Design the plate that closes each end of a rail vehicle's wheel carriage.

- Its job is to tie the two side plates together, and at two of the four ends to hold a rubber rail scraper.
- Datum: rail top, on the rail's centreline.
- Side plates: 12 mm thick, 32 to 44 mm out on each side, end edges from 24 to 200 mm high. Each edge has M6 threads at 80, 105 and 165 mm.
- Scraper: 60 mm wide, against the inner face, with bolts 17 mm either side of centre at 52 mm height.
- Shelf plates run past below, with their tops at 24 mm.
- Load: a jammed pallet pushes the carriage sideways with 1.3 kN, shared by its two ends.
- Dusty, dry hall. The wheel must stay reachable.
- 240 a year, four to a vehicle.

Without a tie, the side plates could lean together under a sideways push. A flat plate across their ends works as a shear panel, and 650 N on three M6 bolts a side is light work. It is bolted, so it comes off to reach the wheel.

I cut it by laser from 6 mm S235 and paint it; there is no bend or thread. It is 104 mm wide, which leaves 14 mm of metal outside each bolt line, and reaches from 37 to 200 mm above the rail. The lower edge clears the shelf plates by 13 mm and leaves the scraper free to flex below.

All four plates have the two scraper holes, although only two use them. One part number costs less than two nearly equal ones.

The part in CadQuery (millimetres):

```python
"""Carriage end. z is measured from the floor, 200 below the rail's top; y runs along the rail from the wheel's axle."""

import cadquery as cq

FLAT = 6
PLATE = 12
CLEAR = {3: 3.4, 4: 4.5, 5: 5.5, 6: 6.6, 8: 9, 10: 11, 12: 13.5, 14: 15.5, 16: 16.5}
SIDE_X = 32
SIDE_Y = 180
SIDE_SHOULDER = 400
END_W, END_Z, END_BOLT_Z = 104, 237, (280, 305, 365)
SCRAPER_BOLT = (17, 252)
BOTH = (-1, 1)

face = cq.Workplane("XZ", origin=(0, -SIDE_Y, 0))

end = (
    face.moveTo(0, (END_Z + SIDE_SHOULDER) / 2)
    .rect(END_W, SIDE_SHOULDER - END_Z)
    .extrude(FLAT)
    .edges("|Y")
    .fillet(5)
)

bolts = [(s * (SIDE_X + PLATE / 2), z) for s in BOTH for z in END_BOLT_Z]
bolts += [(s * SCRAPER_BOLT[0], SCRAPER_BOLT[1]) for s in BOTH]
end = end.cut(face.pushPoints(bolts).circle(CLEAR[6] / 2).extrude(FLAT, combine=False))

result = end
```
